- The job: hook into one loop of a short-pile carpet and carry a climbing robot by it, then slip out when pushed upward.
- Datum: tail pivot on the crossbar's front face; x to the right, y up, z away from the wall.
- A clamp 5 mm thick holds the claw flat on that face. The path under it runs up at x = 110 from y = −6, turns at y = 25 and leaves inward at x = 78.5.
- The carpet loop bears at x = 62, y = 54, z = −9. Loops are of 1.8 mm yarn with about 4.4 mm inside.
- Load: 18 N in the plane of the wall, in any direction as the body rocks.
- Dry, indoors.
- Quantity: 5 a year.

From the clamp's edge to the loop is 16.5 across, 29 up and 10 back, so the lever is 35 mm. In 2 mm wire, 18 × 35 / 0.785 gives 800 MPa. That calls for spring steel, and the wire still passes through a 4.4 mm loop. It is bent cold, and every bend has the same 4 mm centre-line radius.

The shank is an L, so it can't turn in its clamp. At the clamp's edge the wire bends 62° upward, leans back toward the wall, and folds over 140° into the hook. The last 12.5 mm runs down and into the pile at about 24°. Weight therefore pulls it deeper, and an upward push slides it out. The end is ground to three facets at 9° over 6 mm, which parts the yarns.

CAD program (FreeCAD, mm):

```python
"""Right claw, from the wire's centre at its heel, which lies at x = 110, y = -6, z = 1 from the brief's datum."""

import FreeCAD as App
import Part
from FreeCAD import Vector

WIRE_D, WIRE_R = 2, 4  # the hook's radius is the least for spring wire
CLAW_LEGS = [(27, 0, 90), (26.5, 180, 62), (14, 55, 16), (14, 60, 140)]  # straight, twist, bend
CLAW_LAST, POINT_L, POINT_ANGLE, POINT_LAND, POINT_FACETS = 12.5, 6, 9, 0.08, 3  # the point is ground in facets


def claw_run(side):
    """The wire's centre line from its heel: straights and bends as runs of points, then the last straight's start, heading and inner side."""
    at, heading, toward, runs = Vector(0, 0, 0), Vector(0, 1, 0), Vector(-side, 0, 0), []
    for straight, twist, bend in CLAW_LEGS:
        runs.append((at, at + heading * straight))
        at = runs[-1][-1]
        toward = App.Rotation(heading, side * twist).multVec(toward)
        hinge, centre = heading.cross(toward), at + toward * WIRE_R
        runs.append(tuple(centre + App.Rotation(hinge, a).multVec(at - centre) for a in (0, bend / 2, bend)))
        turn = App.Rotation(hinge, bend)
        at, heading, toward = runs[-1][-1], turn.multVec(heading), turn.multVec(toward)
    return runs, at, heading, toward


def claw_facets(side):
    """The flats of the point: z out of each, x back along the wire."""
    _, at, heading, toward = claw_run(side)
    x_dir = toward * -1
    tip = App.Placement(at + heading * CLAW_LAST, App.Rotation(x_dir, heading.cross(x_dir), heading, "ZXY"))
    facets = []
    for k in range(POINT_FACETS):
        around = App.Placement(Vector(0, 0, 0), App.Rotation(Vector(0, 0, 1), k * 360 / POINT_FACETS))
        tilt = App.Placement(Vector(POINT_LAND, 0, 0), App.Rotation(Vector(0, 1, 0), 90 - POINT_ANGLE))
        back = App.Placement(Vector(POINT_L / 2, 0, 0), App.Rotation())
        facets.append(tip * around * tilt * back)
    return facets


side = 1

runs, at, heading, _ = claw_run(side)
edges = []
for run in (*runs, (at, at + heading * CLAW_LAST)):
    curve = Part.LineSegment(*run) if len(run) == 2 else Part.Arc(*run)
    edges.append(curve.toShape())
path = Part.Wire(edges)
profile = Part.Wire([Part.Circle(Vector(0, 0, 0), Vector(0, -1, 0), WIRE_D / 2).toShape()])
wire = path.makePipeShell([profile], True, False)

for facet in claw_facets(side):
    box = Part.makeBox(POINT_L + 1, WIRE_D + 1, WIRE_D, Vector(-(POINT_L + 1) / 2, -(WIRE_D + 1) / 2, 0))
    wire = wire.cut(box.transformed(facet.toMatrix()))

result = wire
Part.show(result)
```
